- Mounts a servo motor, centres its stator and holds the output bearing. 5,000 a year.
- Datum: mounting face z = 0, stator towards +z.
- Machine: 73 H7 bore, 3.5 mm deep; four M6 screws on a 70 mm square, driven from the stator side. A 60 mm hub comes to z = -1.
- Stator: face at z = 22.5, 85 mm square with corner channels for the M6 heads, 80 H7 bore, clear for 5 mm. Winding lies beyond z = 20, radii 24 to 37.
- Four M4 screws at (±37.5, ±22.5) end at z = 11.6. Two 5 mm pins at (22.5, 37.5) and (-22.5, -37.5) reach z = 16.5.
- Bearing 17 x 40 x 12, z = 3 to 15. A sprung plate, with three M3 screws on a 54 mm circle, must press on its outer ring.
- The shaft's circlip, 24 mm across, is fitted from the machine side.
- Loads: 485 N radial at the bearing, 11.5 Nm. Air to 40 °C, drips.

The shape is mostly hub, ribs and bosses, and 5,000 a year pays for a die, so it is cast in A380 and machined where it fits. The flange is 11 mm thick, with a 73 h7 pilot 3 mm high. The pilot is hollow to 62 mm, down to the mounting face, so a 60 mm hub clears it.

A 4 mm spigot centres the stator. Pilot, bearing seat and spigot are all turned. The hub ends at z = 14.8, which leaves the bearing 0.2 mm proud for the plate to spring on. A 28 mm mouth lets the circlip through.

The floor round the hub is 3 mm thick. The bearing's 485 N acts 7.5 mm above the middle of that floor and tries to tilt the hub, so six ribs run from hub to wall. Notches in two sides of the flange, cored 8.5 mm deep from the mounting face, let the M4 threads run right through; the screws engage 10.9 mm. The two pins stand in cored 6 mm pockets.

The model, in CadQuery:

```python
"""Front shield."""

import math
import cadquery as cq

FRAME = 85
HALF = FRAME / 2
LAND = 26.3  # half width of a flat side, to its sharp corner
CHANNEL = 29.8  # root of a corner channel, on the diagonal
CORNER_R = 4
TIE_X, TIE_Y = 37.5, 22.5  # the M4 screws through the stator; HOUSING_SCREWS, the same pattern a quarter turn on, places the pockets
DRAFT, CORE_DRAFT = 0.6, 2  # die castings, outside and inside
STOCK = 0.5  # on cast faces that are machined
CAST_R, ROOT_R = 1.5, 0.5  # floors; roots of ribs and bosses
CORED_D, CORED_DEPTH = 3.2, 9  # tapered leads for M4 holes
LEAD_IN = 0.4
PARTING_STEP = 0.2  # where the dies part
FRONT_L = 22.5
FLANGE_T, FLANGE_R, EAR_BLEND = 11, 6, 1
MOUNT_SQUARE, MOUNT_D = 70, 6.5
PILOT_D, PILOT_H = 73, 3
RECESS_D = 62  # the pilot is hollow down to the flange face, so that a hub can go home on the shaft's shoulder
NOTCH_W, NOTCH_DEPTH = 10, 8.5
REGISTER_D, SPIGOT_H = 80, 4  # bore in the stator's end, ground true to its bore round the rotor; the spigot sits in it
SPIGOT_D = REGISTER_D - 0.04
UNDERCUT_W, UNDERCUT_DEPTH = 0.8, 0.2  # at the root of the spigot
ROOM_D = 76.8  # room for the end turns
FRONT_FLOOR, FRONT_HUB_D = 3, 48
RIB_T, FRONT_RIB_TOP = 2.5, 13
MOUTH_D, CLIP_ROOM_D, CLIP_ROOM_Z = 28, 34, 2  # the mouth lets in the circlip, and the tube that backs the inner ring at the press
BOSS_D = 8
POCKET_D, POCKET_DEPTH = 6, 19  # cored into the lobes that carry no screw; two of them take the front spring pins
FRONT_BEARING = (17, 40, 12)  # 6203: bore, outside, width
FRONT_BEARING_X = 3
KEEPER_X = FRONT_BEARING_X + FRONT_BEARING[2]
KEEPER_D = 64
KEEPER_CIRCLE = 54
KEEPER_PINCH = 0.2  # the outer ring stands so far out of the hub: the screws spring the keeper down on it with 200 to 1000 N
HUB_X = KEEPER_X - KEEPER_PINCH
KEEPER_ANGLES = (90, 210, 330)
M3_TAP = 7.5
PITCH = {2.5: 0.45, 3: 0.5, 4: 0.7}


def turned(point, angle):
    c, s = math.cos(math.radians(angle)), math.sin(math.radians(angle))
    return (point[0] * c - point[1] * s, point[0] * s + point[1] * c)


def four(x, y):
    return [(x, y), (-x, y), (-x, -y), (x, -y)]


def lean(height, angle):
    return height * math.tan(math.radians(angle))


TIES = four(TIE_X, TIE_Y)
HOUSING_SCREWS = four(TIE_Y, TIE_X)
MOUNTS = four(MOUNT_SQUARE / 2, MOUNT_SQUARE / 2)
KEEPER_SCREWS = [turned((KEEPER_CIRCLE / 2, 0), a) for a in KEEPER_ANGLES]
SECTION = [(*turned(p, a), CORNER_R) for a in (0, 90, 180, 270) for p in ((HALF, LAND), (CHANNEL, CHANNEL), (LAND, HALF))]


def level(z):
    """A horizontal workplane at z."""
    return cq.Workplane("XY", origin=(0, 0, z))


def outline(corners):
    """A closed sketch through corners (u, v) or (u, v, radius)."""
    points = [c[:2] for c in corners]
    shape = cq.Sketch().polygon(points + points[:1])
    for c in corners:
        if len(c) > 2:
            shape = shape.reset().vertices(cq.selectors.NearestToPointSelector((c[0], c[1], 0))).fillet(c[2])
    return shape


def rounded_square(width, radius):
    return cq.Sketch().rect(width, width).vertices().fillet(radius)


def half_section(*corners):
    """The sketch of a turned shape, through (radius, z)."""
    return cq.Workplane("XZ").placeSketch(outline(corners))


def cone(low_r, high_r, height):
    """An upright cone down from z = 0."""
    return cq.Solid.makeCone(low_r, high_r, height, cq.Vector(0, 0, -height), cq.Vector(0, 0, 1))


def placed(tool, points, z):
    """Copies of a solid at the points, raised to z."""
    return cq.Workplane("XY").pushPoints([(x, y, z) for x, y in points]).eachpoint(lambda loc: tool.moved(loc), True)


def drill_depth(size, thread):
    """Depth of the full-diameter core hole under a blind thread."""
    return thread + 2 * PITCH[size]


def tapped(size, thread):
    """A blind tapped hole down from z = 0: the thread, the core hole and the drill's point."""
    core, deep = (size - PITCH[size]) / 2, drill_depth(size, thread)
    return half_section(
        (0, 0), (0, -deep - lean(core, 20)), (core, -deep), (core, -thread), (size / 2, -thread), (size / 2, 0)).revolve().val()


def cored_lead():
    return cone(CORED_D / 2 - lean(CORED_DEPTH, CORE_DRAFT), CORED_D / 2, CORED_DEPTH)


def roots(casting, hub_d, low, high):
    """The inside corners that ribs and bosses make with the hub, the floor and the wall of a shield's room."""
    found = []
    for edge in casting.Edges():
        at = edge.positionAt(0.5)
        if hub_d - 1 < 2 * math.hypot(at.x, at.y) < ROOM_D + 1 and low - 0.1 < at.z < high + 0.1:
            n = [face.normalAt(at) for face in edge.ancestors(casting, "Face").Faces()]
            if math.degrees(n[0].getAngle(n[-1])) > 6 and casting.isInside(at + (n[0] - n[-1]).normalized() * 0.05):
                found.append(edge)
    return found


def rings_at(casting, *heights):
    """The full circles at these heights."""
    return casting.edges("%CIRCLE").filter(lambda e: e.IsClosed() and any(abs(e.Center().z - z) < 0.01 for z in heights))


def front_shield_casting():
    top = FRONT_L + SPIGOT_H + STOCK
    hub_top = HUB_X + STOCK
    neck = (  # the body, blended into the four ears
        level(FLANGE_T - 1)
        .box(2 * FRAME, 2 * FRAME, 1, centered=(True, True, False))
        .union(level(FLANGE_T).placeSketch(outline(SECTION)).extrude(FRONT_L - FLANGE_T + STOCK, taper=DRAFT))
        .edges()
        .filter(lambda e: abs(e.Center().z - FLANGE_T) < 0.01 and e.Length() < FRAME)
        .fillet(EAR_BLEND)
        .intersect(level(FLANGE_T).placeSketch(rounded_square(FRAME - 2 * PARTING_STEP, FLANGE_R)).extrude(FRONT_L, taper=DRAFT))
    )
    casting = (
        level(FLANGE_T)  # the die parts at the back of the flange
        .placeSketch(rounded_square(FRAME, FLANGE_R))
        .extrude(-FLANGE_T - STOCK, taper=DRAFT)
        .union(neck)
        .union(placed(cone(PILOT_D / 2 + STOCK - 0.15, PILOT_D / 2 + STOCK, PILOT_H + STOCK), [(0, 0)], 0))
        .union(placed(cone(SPIGOT_D / 2 + STOCK, SPIGOT_D / 2 + STOCK - 0.15, SPIGOT_H), [(0, 0)], top))
    )
    casting = rings_at(casting, -STOCK, FRONT_L + STOCK).fillet(ROOT_R)
    casting = casting.cut(half_section(
        (0, 0), (0, -PILOT_H - STOCK), (RECESS_D / 2 + STOCK, -PILOT_H - STOCK), (RECESS_D / 2, 0, CAST_R)).revolve())

    notch_h = NOTCH_W + lean(NOTCH_DEPTH, CORE_DRAFT)
    notches = (  # in two sides of the flange
        level(-STOCK)
        .pushPoints([(x + math.copysign(NOTCH_W / 2, x), y) for x, y in TIES])
        .slot2D(NOTCH_W + notch_h, notch_h)
        .extrude(NOTCH_DEPTH + STOCK, taper=CORE_DRAFT)
        .edges(">Z")
        .fillet(ROOT_R)
    )
    casting = casting.cut(notches)

    seat = FRONT_BEARING[1] / 2 - STOCK
    casting = casting.cut(half_section(  # the room round the bearing hub, and the cored seat; the sprue stands where the shaft will pass
        (0, top), (0, CLIP_ROOM_Z + STOCK),
        (CLIP_ROOM_D / 2 - STOCK - 0.1, CLIP_ROOM_Z + STOCK, ROOT_R), (CLIP_ROOM_D / 2 - STOCK, FRONT_BEARING_X + STOCK),
        (seat - lean(FRONT_BEARING[2], 1.5), FRONT_BEARING_X + STOCK, ROOT_R), (seat, hub_top), (FRONT_HUB_D / 2, hub_top),
        (FRONT_HUB_D / 2 + lean(hub_top - FRONT_FLOOR, CORE_DRAFT), FRONT_FLOOR, CAST_R),
        (ROOM_D / 2 - lean(top - FRONT_FLOOR, 1.5), FRONT_FLOOR, CAST_R), (ROOM_D / 2, top)).revolve())

    boss_h = BOSS_D + lean(2 * (hub_top - FRONT_FLOOR), CORE_DRAFT)
    bosses = (  # bosses for the keeper, run into the hub
        level(FRONT_FLOOR)
        .polarArray(KEEPER_CIRCLE / 2 - 1, KEEPER_ANGLES[0], 360, len(KEEPER_ANGLES))
        .slot2D(2 + boss_h, boss_h)
        .extrude(hub_top - FRONT_FLOOR, taper=CORE_DRAFT)
    )
    steps = (  # the wall steps in behind each notch
        level(FRONT_FLOOR)
        .placeSketch(cq.Sketch().push(TIES).circle(NOTCH_W / 2 + RIB_T).reset().circle(ROOM_D / 2, mode="i").clean())
        .extrude(FLANGE_T - 0.5 - FRONT_FLOOR, taper=CORE_DRAFT)
    )
    ribs = (
        level(FRONT_FLOOR)
        .polarArray((FRONT_HUB_D + ROOM_D) / 4 - 0.5, 30, 360, 6)
        .rect((ROOM_D - FRONT_HUB_D) / 2 + 1.2, RIB_T + lean(2 * (FRONT_RIB_TOP - FRONT_FLOOR), CORE_DRAFT))
        .extrude(FRONT_RIB_TOP - FRONT_FLOOR, taper=CORE_DRAFT)
    )
    casting = casting.union(bosses).union(steps).union(ribs)
    casting = casting.newObject(roots(casting.val(), FRONT_HUB_D, FRONT_FLOOR, hub_top)).fillet(ROOT_R)

    pocket = cone(POCKET_D / 2 - lean(POCKET_DEPTH, CORE_DRAFT), POCKET_D / 2, POCKET_DEPTH)
    mount = cone(MOUNT_D / 2 - STOCK - lean(FLANGE_T, CORE_DRAFT), MOUNT_D / 2 - STOCK, FLANGE_T + STOCK)
    return (
        casting
        .cut(placed(pocket, HOUSING_SCREWS, FRONT_L + STOCK))
        .cut(placed(cored_lead(), TIES, FRONT_L + STOCK))
        .cut(placed(mount, MOUNTS, FLANGE_T))
    )


def spigot_cut(z):
    """What the lathe takes off a shield's stack face at z, whose spigot points up."""
    r, top = SPIGOT_D / 2, z + SPIGOT_H
    return half_section((FRAME, z), (FRAME, top + 1), (ROOM_D / 2 - 1, top + 1), (ROOM_D / 2 - 1, top), (r - LEAD_IN, top), (r, top - LEAD_IN),
                        (r, z + UNDERCUT_W), (r - UNDERCUT_DEPTH, z + UNDERCUT_W), (r - UNDERCUT_DEPTH, z)).revolve()


seat = FRONT_BEARING[1] / 2
shield = (
    front_shield_casting()
    .cut(half_section(  # flange face and pilot
        (0, -PILOT_H - 1), (FRAME, -PILOT_H - 1), (FRAME, 0), (PILOT_D / 2, 0), (PILOT_D / 2, LEAD_IN - PILOT_H),
        (PILOT_D / 2 - LEAD_IN, -PILOT_H), (0, -PILOT_H)).revolve())
    .cut(spigot_cut(FRONT_L))
    .cut(half_section(  # hub face, bearing seat, room for the circlip, mouth
        (0, -PILOT_H), (MOUTH_D / 2, -PILOT_H), (MOUTH_D / 2, CLIP_ROOM_Z), (CLIP_ROOM_D / 2, CLIP_ROOM_Z), (CLIP_ROOM_D / 2, FRONT_BEARING_X),
        (seat, FRONT_BEARING_X), (seat, HUB_X - LEAD_IN), (seat + LEAD_IN, HUB_X), (KEEPER_D / 2, HUB_X),
        (KEEPER_D / 2, FRONT_L), (0, FRONT_L)).revolve())
    .copyWorkplane(level(FRONT_L + SPIGOT_H))
    .pushPoints(MOUNTS)
    .hole(MOUNT_D)
    .pushPoints(TIES)  # M4, through to the notches
    .hole(4)
    .cut(placed(tapped(3, M3_TAP), KEEPER_SCREWS, HUB_X))
)

result = shield
```
